Two upright rails, one each side, carry the bars and breaker brackets of a switchboard; 2,000 a year. Sizes are from the board's centreline and the rail's mid-height. Behind, the rail lies on three cross members, at -841.4, -238.1 and +841.4 mm, each with two M6 threads 31.75 mm apart, 185 mm out. Bus supports are screwed on from the front, also 185 mm out, at -603.3, -381, +31.8, +412.8 and +793.8 mm. Breaker brackets need M6 fixings 228 mm out, on a face 40 mm in front of the cross members, at every 31.75 mm from -873.1 to +873.1 mm, and a front standoff needs one more at -254 mm. Live bars end 126.6 mm out and must stay 25.4 mm from steel; a neutral bar begins at 295 mm. Each rail carries about 420 N. All screws are driven from the front, with no access behind.

The rail needs two faces, 40 mm apart in depth, both reached from the front. A Z does that. The back flange turns inward, from 205 to 168 mm, and the front flange turns outward to 245 mm, so neither covers the other's screws. A channel with both flanges inward would hide the supports' screws. The inner edge stays 41 mm from the live bars.

It is 2.5 mm galvanised steel, 1,778 mm long, laser-cut and bent on the long brake. The front flange has 56 holes at 31.75 mm and two for the standoff. All are cut for clinch nuts, since nobody can hold a loose nut behind, but only the holes in use get one.

Every hole pattern is repeated about mid-height. One part, turned end for end, then serves left and right. It leaves some holes unused, which costs only a few seconds of laser time.

The part in CadQuery (millimetres):

```python
"""Z-rail. Its back flange on z = 0, its length along y from mid-height; x runs outward from the web's middle, 205 mm from the board's centreline. Pierced at every step; the holes that are used get a nut."""

import cadquery as cq

HEIGHT = 2286
MID = HEIGHT / 2
STEP = 31.75  # the 1.25 in grid of rails, bars and plates
FRAME_T, FRAME_R = 2.5, 2
CLEAR = 7
CLINCH_6 = 8.7
CROSS_FRONT_Y = 197.5
CROSS_FRONT_Z = (9.5 * STEP, 28.5 * STEP, 62.5 * STEP)
STANDOFF_Z = (9.5 * STEP, 28 * STEP, 62.5 * STEP)
BUS_Y = 157.5
SUPPORT_Z = [k * STEP for k in (17, 24, 37, 49, 61)]
RAIL_L, RAIL_BACK_X, RAIL_WEB_X, RAIL_HOLE_X, RAIL_EDGES = 56 * STEP, 185, 205, 228, (168, 245)


def grid(low, high):
    """Heights of the fixing holes between two levels."""
    return [(k + 0.5) * STEP for k in range(round(low / STEP), round(high / STEP))]


SIDES = (-1, 1)


def pierce(z, spots, d, reach=8):
    """Cutters for round holes, to this reach on both sides of the level z."""
    return cq.Workplane("XY", origin=(0, 0, z)).pushPoints(spots).circle(d / 2).extrude(reach, both=True)


h, high = FRAME_T / 2, CROSS_FRONT_Y - BUS_Y
left, right = [x - RAIL_WEB_X for x in RAIL_EDGES]
rail = (
    cq.Workplane("XZ")
    .polyline([
        (left, 0), (h, 0), (h, high - FRAME_T), (right, high - FRAME_T),
        (right, high), (-h, high), (-h, FRAME_T), (left, FRAME_T),
    ])
    .close()
    .extrude(RAIL_L / 2, both=True)
)

# inside and outside of the two bends
for x, z, r in [
    (-h, FRAME_T, FRAME_R),
    (h, 0, FRAME_R + FRAME_T),
    (h, high - FRAME_T, FRAME_R),
    (-h, high, FRAME_R + FRAME_T),
]:
    rail = rail.edges("|Y").edges(cq.selectors.NearestToPointSelector((x, 0, z))).fillet(r)

back, standoffs = RAIL_BACK_X - RAIL_WEB_X, [s * (STANDOFF_Z[1] - MID) for s in SIDES]
front_holes = [(RAIL_HOLE_X - RAIL_WEB_X, y) for y in grid(-RAIL_L / 2, RAIL_L / 2) + standoffs]
support_holes = [(back, y) for y in sorted({s * (z - MID) for s in SIDES for z in SUPPORT_Z})]
cross_holes = [(back, y) for y in sorted({s * (z + k * STEP / 2 - MID) for s in SIDES for k in SIDES for z in CROSS_FRONT_Z})]

result = (
    rail
    .cut(pierce(high, front_holes, CLINCH_6))
    .cut(pierce(0, support_holes, CLINCH_6))
    .cut(pierce(0, cross_holes, CLEAR))
)
```
